A shirt board must slide along a square steel arm and lock by hand, without tools. The bracket under the board does this. Positions are from the bracket's middle, along the arm.

- Arm: 50 x 50 mm, with its top against the board's underside. It ends 150 mm outwards of the middle.
- Board: MDF, 18 mm thick and 450 mm wide, held by wood screws from below.
- Inward stop: a nut under the arm, 13 mm across and 9 mm deep. The bracket meets it with a face 230 mm inwards of its middle.
- Load: 150 N down on the board, 375 mm outwards. The board must not rock.
- The arm's size varies a little, and it is painted.
- Indoors, with ink and lint. 1800 needed each year.

The board already rests on the arm, so the bracket only has to wrap the other three sides. A hat section does that: 4 mm S235, laser cut and folded. Inside it is 52 mm wide and leaves 1 mm under the arm, which covers paint and tube tolerance.

That play would let the board rock. Two tapped M8 holes in the floor, at 120 mm each way, take set screws that close it. With the load out at the tip, the board pivots on the arm's end and the inner screw takes 150 x 225 / 270 = 125 N.

Two holes in one side wall take weld nuts for hand knobs, which press the arm against the opposite wall. Scallops of 40 mm radius in the wing above make room for fingers.

The wings reach 81 mm to each side and have six screw holes. A tongue, 28 mm wide, runs 90 mm inwards from the 280 mm body to meet the stop.

The model, in CadQuery:

```python
"""Platen bracket. A hat section that slides on the arm; z = 0 lies against the board."""

import cadquery as cq

THICK = 4
BEND_R = 4  # inside
WELD_NUT = {8: (14, 6.5, 10.5), 10: (17, 8, 12.5)}  # DIN 929: across flats, height, hole in the sheet
ARM = 50
BRACKET_L = 280
BRACKET_WING = 55
BRACKET_PLAY = 1
TONGUE_L, TONGUE_W = 90, 28  # meets the stop nut under the arm
BOARD_SCREWS = [(x, y) for x in (-120, 0, 120) for y in (-62, 62)]
LOCK_X, LOCK_Y, LOCK_Z = (-60, 60), ARM / 2 + BRACKET_PLAY + THICK, -33
FINGER_R, FINGER_Y = 40, 86  # scallops in the wing over the lock knobs
GIB_X = (-120, 120)  # set screws that take up the bracket's play under the arm

half, low = BRACKET_L / 2, -(ARM + BRACKET_PLAY + THICK)
outer = BEND_R + THICK
wall = LOCK_Y - THICK
fold = LOCK_Y - outer
wing = LOCK_Y + BEND_R  # where the wing runs flat

# Half of the hat section, from the middle of the floor to the edge of the wing
part = (
    cq.Workplane("YZ")
    .moveTo(0, low)
    .lineTo(fold, low)
    .tangentArcPoint((LOCK_Y, low + outer), relative=False)
    .lineTo(LOCK_Y, -outer)
    .tangentArcPoint((wing, -THICK), relative=False)
    .lineTo(wall + BRACKET_WING, -THICK)
    .lineTo(wall + BRACKET_WING, 0)
    .lineTo(wing, 0)
    .tangentArcPoint((wall, -outer), relative=False)
    .lineTo(wall, low + outer)
    .tangentArcPoint((fold, low + THICK), relative=False)
    .lineTo(0, low + THICK)
    .close()
    .extrude(half, both=True)
    .edges("|Z and >Y")
    .fillet(10)
    .mirror("XZ", union=True)
)

tongue = (
    cq.Workplane("XY", origin=(-half, 0, low))
    .box(2 * TONGUE_L, TONGUE_W, THICK, centered=(True, True, False))
    .edges("|Z")
    .fillet(5)
)

lock_holes = (
    cq.Workplane("XZ", origin=(0, LOCK_Y, LOCK_Z))
    .pushPoints([(x, 0) for x in LOCK_X])
    .circle(WELD_NUT[8][2] / 2)
    .extrude(THICK)
)

result = (
    part.union(tongue)
    .copyWorkplane(cq.Workplane("XY"))
    .pushPoints(BOARD_SCREWS)
    .hole(5.5)
    .pushPoints([(x, FINGER_Y) for x in LOCK_X])
    .hole(2 * FINGER_R)
    .pushPoints([(x, 0) for x in GIB_X])
    .hole(8)
    .cut(lock_holes)
)
```
